Behind a robot joint's motor, one part must carry the output shaft's tail bearing, two encoder heads and the drive board, and lead the board's heat into the motor. Heights count from the motor's rear rim, which has a Ø140.88 land 2 mm high and three M4 threads on Ø122 from 48°: four Ø7 screw heads stand on the rim, on Ø153 from 0°, and reach 4; a Ø108 brake reaches 26; the 35 x 47 x 7 bearing starts at 46, and the heads hang down from that height at radius 39.5, 222° and 272°, each with two M3 screws 11 mm apart and a 3 mm peg. The Ø140 board, with a Ø35 hole, lies at 58 on three M3 screws (Ø122, from 60°), with 3.5 mm heat pads at radius 45. Seven leads pass near the rim at 72°, 104°, 136°, 198°, 222°, 247° and 272°, and a rubber cable grommet, Ø30.6 when free, sits on the axis from 54 to 62; 400 a year.

The shape that does all this is a cup over brake and encoders. I turn it from 6061-T6, so that bearing pocket and skirt bore come from one clamping and share an axis.

The skirt is bored to Ø141, fits the motor's land with 0.12 mm of play, and has a 2 mm wall that carries heat down to the rim. The top is 9 mm thick. That gives room for the 7.5 mm deep bearing pocket and for sunk screw heads under the board.

The top ends at 55, so the board stands 3 mm above it on spacers, and the 3.5 mm pads are squeezed by 0.5. Reamed holes for the pegs set the encoder heads' distance from their rings.

Seven openings, 7 mm wide, run through the top and 9 mm down the skirt, so each lead can turn outward to the board's rim. A Ø34 collar in the middle grips the cable grommet.

The part in build123d (millimetres):

```python
"""Board plate 40. A cup over brake and encoders. It carries the tail bearing, the encoder heads, the board and the harness, and leads the bridge's heat into the motor casing.
z = 130 is the motor's rear rim, from which the brief counts its heights."""

import math
from types import SimpleNamespace
from typing import NamedTuple
from build123d import *

LEAD = 0.5              # lead-in chamfer
TIGHT = 0.02            # play of the tail bearing in its pocket, on the diameter
SEAM = 1.5              # between a housing and the socket that it turns
BAND_GAP = 0.3
PITCH = {3: 0.5, 4: 0.7, 5: 0.8, 6: 1, 8: 0.5, 10: 1.5, 12: 1.5, 13.16: 1.337, 20: 1.5}   # 8 is the mounting thread of an M8 panel socket, 13.16 is G1/4
CLEARANCE = {3: 3.4, 4: 4.5, 5: 5.5, 6: 6.6, 10: 11}
COUNTERBORE = {3: 6, 4: 8, 5: 10, 6: 11, 10: 18}
JOINT_SIZES = dict(
    size=(40, 32, 25),                  # names the joint and its pieces
    gear_size=(45, 32, 25),             # of the hat-type strain wave gear: the largest that each barrel takes
    screw=(6, 5, 4),
    gear_d=(190, 142, 110), gear_circle=(180, 132, 102), gear_screw=(60, 50, 40), gear_screws=(18, 12, 12),
    dowel=(20, 16, 12), dowel_angles=((100, 260), (90, 240), (90, 240)),   # uneven, so that the drive goes in one way only
    mouth=(188, 156, 118), gear_seat=(192, 145, 113),   # the housing's front as it is cast, and as it is milled for the gear
    ring_d=(155, 110, 85), ring_circle=(140, 100, 77), ring_w=(19, 14, 12), ring_screw=(40, 30, 25),
    pitch_d=(114, 82, 64), hat_w=(4, 4, 3.5),
    race_z=(11, 8, 7), race_d=(160, 115, 89), race_w=(35, 26, 22), roller=(8, 6, 4),
    flange_d=(186, 150, 112), band_d=(198, 162, 122), socket=(22, 19, 16), seam_screw=(16, 16, 12), seam_screws=(24, 20, 12),
    band_stretch=(2, 2.5, 2.5),         # by which the seam band is smaller than its seat
    casing_d=(161, 121, 93), adapter_w=(9, 7, 5.5), ledge_w=(12, 11, 9),
    stator_d=(145, 105, 80), stator_bore=(90, 64, 50), stack=(40, 26, 16), winding=(8, 7, 6),
    shaft_bore=(42, 30, 24), cam_seat=(50, 38, 30), rotor_seat=(60, 43, 38), collar=(64, 48, 43),
    clip_groove=((47, 2.15), (36, 1.85), (28.6, 1.6)), clip_edge=(4.5, 3, 2.1), clip=((2, 5), (1.75, 4), (1.5, 3.5)),   # DIN 471; clip: its thickness and depth
    bearing=((55, 72, 9), (40, 52, 7), (35, 47, 7)), bearing_name=(6811, 6808, 6807),
    seal=((55, 68, 8), (40, 52, 7), (35, 45, 5)), inner_seal=((45, 52, 4), (35, 42, 4), (28, 35, 4)),
    seat_w=(9, 8, 7), seat_screw=(4, 4, 3), seat_screw_length=(16, 16, 12), plate_screw=(55, 50, 50),
    brake_d=(108, 86, 64), brake_w=(24, 19, 19), brake_screw=(30, 25, 25),
    tube_d=(40, 28, 22), tube_bore=(30, 20, 15), tube_seat=(35, 25, 19), nut=(41, 30, 24), nut_pitch=(1.5, 1.5, 1),
    tail=((35, 47, 7), (25, 37, 7), (20, 32, 7)), tail_name=(6807, 6805, 6804),
    encoder_d=(70, 56, 44),
    board_d=(140, 116, 100), post_circle=(122, 92, 70), terminal_r=(61.5, 51, 43), terminal_hole=(4.3, 3.2, 3.2),
    pad=((18, 20), (15, 12), (15, 12)), pad_r=(45, 38.5, 30.5),   # the thermal pad under each half bridge
    bus_plugs=((29, 44), (24, 44), (21, 33)),   # x of the inner and the outer bus socket on the board
    control_plugs=(((29, 12), (44, 12)), ((29, 12), (44, 12)), ((21, 11), (32, 22))),
    beside=(86, 69.5, 48.5),            # where the harness comes down beside the motor
    wire=(4, 2.4, 2.4), phase_wire=(4.5, 3, 2.4), amps=(71, 33, 20),   # wire: the bus in the joint's hollow shaft
    slack=(9, 6, 4),                    # how far the wires wave to each side in it
)
DIAPHRAGM, DIAPHRAGM_GAP = 0.8, 1.2   # of the flexspline, and its room to wave in
WEB_W = 4
NUT_W = 4
CAM_PLAY = 0.03                       # between the wave generator and its retaining ring
LAND, SKIRT_WALL, WINDOW = 2, 2, 9    # the board plate's skirt stands round a land of the rear seat, and has windows for the leads
PLATE_W = 9
SPACER = 3
ENCODER_W = 5
READER_DEPTH = 8
READER_GAP = 0.5
READER_PITCH = 11
READER_PEG = 3
POST_ANGLE, PLATE_SCREW_ANGLE, BRIDGE_ANGLE, BRIDGE_STEP = 60, 48, 120, 32
BRIDGE_ANGLES = [BRIDGE_ANGLE + k * BRIDGE_STEP for k in (-1, 0, 1)]
PHASE_ANGLES = [angle - BRIDGE_STEP / 2 for angle in BRIDGE_ANGLES]
THERMISTOR_ANGLE, MOTOR_READER_ANGLE, BRAKE_LEAD_ANGLE, OUTPUT_READER_ANGLE = SIGNAL_ANGLES = 198, 222, 247, 272
NOTCH_DEPTH = 9
NOTCH_WIDTH = 7
GRIP_W = 8
TIE_FLAT = 0.5


def joint_size(column):
    """One column of the table, with its levels: z runs from the housing's front face toward its cap."""
    s = SimpleNamespace(**{name: values[column] for name, values in JOINT_SIZES.items()})
    s.flange_z = -SEAM - s.socket
    s.band_w = s.socket + SEAM - BAND_GAP
    s.ring_z = s.race_z - s.ring_w
    s.floor_z = s.ring_z - 1
    s.shoulder_z = s.floor_z - s.inner_seal[2]
    s.nose_z = s.shoulder_z + 0.7
    s.web_z = s.shoulder_z - WEB_W
    s.tip_z = s.web_z - NUT_W - 1.2
    s.clip_z = s.ring_z + 1 + s.clip_edge
    s.cam_z = s.clip_z + s.clip[0] + CAM_PLAY
    s.hat_z = s.race_z + s.race_w
    s.gear_z = s.hat_z + s.hat_w
    s.pilot_z = s.hat_z + DIAPHRAGM + DIAPHRAGM_GAP
    s.ledge_z = s.gear_z + s.adapter_w
    s.front_bearing_z = s.ledge_z - s.bearing[2]
    s.seal_z = s.front_bearing_z - 2 - s.seal[2]
    s.stack_z = s.ledge_z + 2 + s.winding
    s.casing_z = s.stack_z + s.stack + s.winding + 6
    s.rear_bearing_z = s.casing_z - 3
    s.brake_z = s.casing_z + s.seat_w
    s.rim_z = s.brake_z - LAND
    s.hub_z = s.brake_z + s.brake_w + 1
    s.motor_ring_z = s.hub_z + ENCODER_W
    s.output_ring_z = s.motor_ring_z + ENCODER_W + 2
    s.plate_z = s.output_ring_z + ENCODER_W + 2
    s.tail_z = s.plate_z + s.tail[2]
    s.grip_z = s.tail_z + 1
    s.deck_z = s.plate_z + PLATE_W
    s.board_z = s.deck_z + SPACER
    s.hub_seat = s.bearing[0] - 2
    s.encoder_seat = s.hub_seat - 4
    s.skirt_bore = s.stator_d - 2 * SKIRT_WALL
    s.grip_collar = s.tube_bore + 2 * SKIRT_WALL
    s.sleeve_bore = s.tube_bore - 1
    s.phase_r = s.post_circle / 2
    s.reader_r = s.encoder_d / 2 + READER_GAP + READER_DEPTH / 2
    s.lead_r = s.board_d / 2 - NOTCH_DEPTH / 2
    s.face_rings = s.race_d + 3, s.pitch_d + 3
    return s


LARGE, MEDIUM, SMALL = map(joint_size, range(3))


def polar(r, angle, z=0):
    return Vector(r * math.cos(math.radians(angle)), r * math.sin(math.radians(angle)), z)


def half_section(*corners, plane=Plane.XZ):
    """The sketch of a turned shape, from corners (diameter, z); a third number rounds the corner or, if negative, chamfers it."""
    with BuildSketch() as sketch:
        Polygon(*[(c[0] / 2, c[1]) for c in corners], align=None)
        for d, z, edge in (c for c in corners if len(c) == 3 and c[2]):
            corner = sketch.vertices().sort_by_distance((d / 2, z, 0))[0]
            fillet(corner, edge) if edge > 0 else chamfer(corner, -edge)
    return plane * sketch.sketch


def circle_of(d, count, z, start=0, down=False):
    """Places on a bolt circle; their z points out of the face."""
    return [Pos(polar(d / 2, start + k * 360 / count, z)) * Rot(180 * down, 0, 0) for k in range(count)]


def radial(r, angle, z):
    return Plane(polar(r, angle, z), x_dir=(0, 0, 1), z_dir=polar(1, angle)).location


class Holes(NamedTuple):
    """Like holes. depth is that of the thread or the full diameter; a head without head_depth is a countersink."""
    places: list
    d: float
    depth: float
    kind: str = "drilled"   # or tapped, reamed
    blind: bool = False
    head: float = 0
    head_depth: float = 0
    above: float = 1        # metal that may stand over the face

    @property
    def drill_d(self):
        return round({"tapped": self.d - PITCH.get(self.d, 0), "reamed": self.d - 0.2}.get(self.kind, self.d), 1)

    @property
    def drill_depth(self):
        return self.depth + self.blind * {"tapped": 3 * PITCH.get(self.d, 0), "reamed": 1}.get(self.kind, 0)

    def at(self, place):
        return self._replace(places=[place * p for p in self.places])


def hole_shape(h):
    mouth = [(h.d, h.above)]
    if h.head:
        mouth = [(h.head, h.above), (h.head, -h.head_depth), (h.d, -h.head_depth or (h.d - h.head) / 2)]
    floor = [(0, -h.depth)]
    if h.blind:
        run_out = [(h.drill_d, -h.depth), (h.drill_d, -h.drill_depth)] if h.kind != "drilled" else []
        floor = [*run_out, (0, -h.drill_depth - 0.3 * h.drill_d)]
    with BuildPart() as shape:
        revolve(half_section((0, h.above), *mouth, (h.d, -h.depth), *floor), Axis.Z)
    return shape.part


def drill(*groups):
    for holes in groups:
        shape = hole_shape(holes)
        with Locations(*holes.places):
            add(shape, mode=Mode.SUBTRACT)


def reader_places(s, z, across=0):
    return [Rot(0, 0, angle) * Pos(s.reader_r, across, z) for angle in (MOTOR_READER_ANGLE, OUTPUT_READER_ANGLE)]


def plate_holes(s):
    """Its own screws, the board's, and the screws and the pegs of the two encoder heads."""
    through, d = PLATE_W + 1, s.seat_screw
    return (Holes(circle_of(s.post_circle, 3, s.deck_z, PLATE_SCREW_ANGLE), CLEARANCE[d], through, head=COUNTERBORE[d], head_depth=d),
            Holes(circle_of(s.post_circle, 3, s.deck_z, POST_ANGLE), 3, through, "tapped"),
            Holes([p for side in (-1, 1) for p in reader_places(s, s.deck_z, side * READER_PITCH / 2)], CLEARANCE[3], through, head=COUNTERBORE[3], head_depth=3),
            Holes(reader_places(s, s.deck_z), READER_PEG, through, "reamed"))


def notches(r, width=NOTCH_WIDTH, angles=(*PHASE_ANGLES, *SIGNAL_ANGLES)):
    """The notches through which the leads pass rear seat, plate and board, from radius r outward."""
    with BuildSketch() as sketch:
        with Locations(*[Rot(0, 0, angle) * Pos(r + 15, 0) for angle in angles]):
            RectangleRounded(30, width, 3)
    return sketch.sketch


def window_r(s):
    return s.phase_r - 4


def plate_blank(s):
    """The board plate as it is turned. The tail bearing floats in it."""
    pocket, roof, top = s.tail[1] + TIGHT, s.tail_z + 0.5, s.grip_z + GRIP_W
    with BuildPart() as blank:
        revolve(half_section((0, roof), (pocket, roof), (pocket, s.plate_z, -LEAD), (s.skirt_bore, s.plate_z), (s.skirt_bore, s.rim_z, -0.3), (s.stator_d, s.rim_z),
                             (s.stator_d, s.deck_z, -LEAD), (s.grip_collar, s.deck_z), (s.grip_collar, top, -0.3), (0, top)), Axis.Z)
    return blank.part


def grip_bore(s):
    return Holes([Pos(0, 0, s.grip_z + GRIP_W)], s.tube_bore, GRIP_W + 1, head=s.tube_bore + 2 * LEAD)


def tie_hole(s):
    """For the mount of the cable tie that holds the harness in a wrist, where it comes from the joint before."""
    return Holes([radial(s.stator_d / 2 - TIE_FLAT, 0, s.plate_z + PLATE_W / 2)] * (s is SMALL), 3, 6.5, "tapped", blind=True)


s = LARGE

with BuildPart() as plate:
    add(plate_blank(s))
    extrude(Plane.XY.offset(s.deck_z) * notches(window_r(s)), -PLATE_W - WINDOW, mode=Mode.SUBTRACT)
    drill(grip_bore(s), *plate_holes(s))
    if s is SMALL:
        with Locations(*tie_hole(s).places):
            Box(PLATE_W, s.stator_d, 2 * TIE_FLAT, align=(Align.CENTER, Align.CENTER, Align.MIN), mode=Mode.SUBTRACT)
        drill(tie_hole(s))

result = plate.part
```
